Design the ring that centres a servo motor over a greased gear and keeps the grease out of the motor. Take the motor's mounting face as the datum, with depths towards the gear.

The motor has a Ø50 spigot, 3 mm high, and its flange is bolted to the arm's deck. The deck has a Ø58 bore, 12 mm deep, which ends on a ledge round a Ø52 passage. A Ø24 hub runs through the middle at up to 5,100 rpm; its lip seal is 24 × 35 × 7 mm. The ring must come out upwards with the motor. There is no pressure, only splashed grease, at up to 40 °C ambient. Annual need: 400.

Motor, seal and arm must share one axis, so this is a turned ring with all its seats cut in one chucking. I use 6061, anodised.

The outside is 57.98 mm in the Ø58 bore. At 12 mm high it fills the depth between motor face and ledge, so the bolted motor holds it down and it needs no screws. The Ø50 seat is 3.5 mm deep, which leaves 0.5 mm beyond the motor's spigot.

Below that, a Ø35 seat takes the 7 mm seal, pressed in from the motor's side against a lip 1.5 mm thick. The lip's Ø30 bore clears the hub by 3 mm all round.

Grease could also creep past the outside, so a groove 2 mm wide and 1.15 mm deep carries an O-ring of 1.5 mm cord, squeezed by 23%. It seals in the bore and slides out with the ring.

CAD program (build123d, mm):

```python
"""Elbow adapter."""

import math
from typing import NamedTuple
from build123d import *

FIT = 0.02  # off a spigot's diameter
LEAD = 0.5  # lead-in chamfer


def polar(r, angle, z=0, x=0):
    return (x + r * math.cos(math.radians(angle)), r * math.sin(math.radians(angle)), z)


def circle(d, count, z=0, start=0, x=0):
    return [polar(d / 2, start + 360 * k / count, z, x) for k in range(count)]


class Motor(NamedTuple):
    square: float
    length: float
    spigot: float
    circle: float
    screw: float
    shaft: float
    shaft_l: float
    key: float
    key_l: float
    brake: float = 0  # N m
    coil: float = 0  # W

    def bolts(self, z=0, x=0):
        return circle(self.circle, 4, z, 45, x)

    @property
    def keyway(self):  # DIN 6885, from the axis to the hub's groove floor
        return self.shaft / 2 + self.key / 2 - 0.2


SERVO_400 = Motor(60, 92, 50, 70, 5, 14, 30, 5, 20)
SPIGOT_H = 3
CORD = 1.5
CORD_GROOVE = (2, 1.15)
SEAL_H = 7
ELBOW_SEAL = 35
SPIGOT_SEAT = SPIGOT_H + 0.5
ELBOW_ADAPTER_D = 58
ELBOW_ADAPTER_H = 12
ELBOW_ADAPTER_BORE = 30
ELBOW_GROOVE_Z = 7
ELBOW_GROOVE_R = ELBOW_ADAPTER_D / 2 - CORD_GROOVE[1]
ELBOW_ADAPTER_SECTION = [(SERVO_400.spigot / 2, 0, LEAD), ((ELBOW_ADAPTER_D - FIT) / 2, 0, LEAD),
                         ((ELBOW_ADAPTER_D - FIT) / 2, ELBOW_ADAPTER_H, LEAD), (ELBOW_ADAPTER_BORE / 2, ELBOW_ADAPTER_H, 0.3),
                         (ELBOW_ADAPTER_BORE / 2, SPIGOT_SEAT + SEAL_H), (ELBOW_SEAL / 2, SPIGOT_SEAT + SEAL_H),
                         (ELBOW_SEAL / 2, SPIGOT_SEAT, LEAD), (SERVO_400.spigot / 2, SPIGOT_SEAT)]


def cornered(points, plane=Plane.XY):
    """A polygon; a third number at a corner is its chamfer or, if negative, its radius."""
    with BuildSketch() as outline:
        with BuildLine():
            Polyline(*[p[:2] for p in points], close=True)
        make_face()
        for x, y, size in (p for p in points if len(p) == 3):
            corner = outline.vertices().sort_by_distance((x, y, 0))[0]
            if size > 0:
                chamfer(corner, size)
            else:
                fillet(corner, -size)
    return plane * outline.sketch


def turn(points, mode=Mode.ADD):
    revolve(cornered(points, Plane.XZ), Axis.Z, mode=mode)


def o_ring_groove(r, low):
    high, outside = low + CORD_GROOVE[0], r + 2 * CORD
    turn([(r, low), (outside, low), (outside, high), (r, high)], Mode.SUBTRACT)


with BuildPart() as adapter:
    turn(ELBOW_ADAPTER_SECTION)
    o_ring_groove(ELBOW_GROOVE_R, ELBOW_GROOVE_Z)

result = adapter.part
```
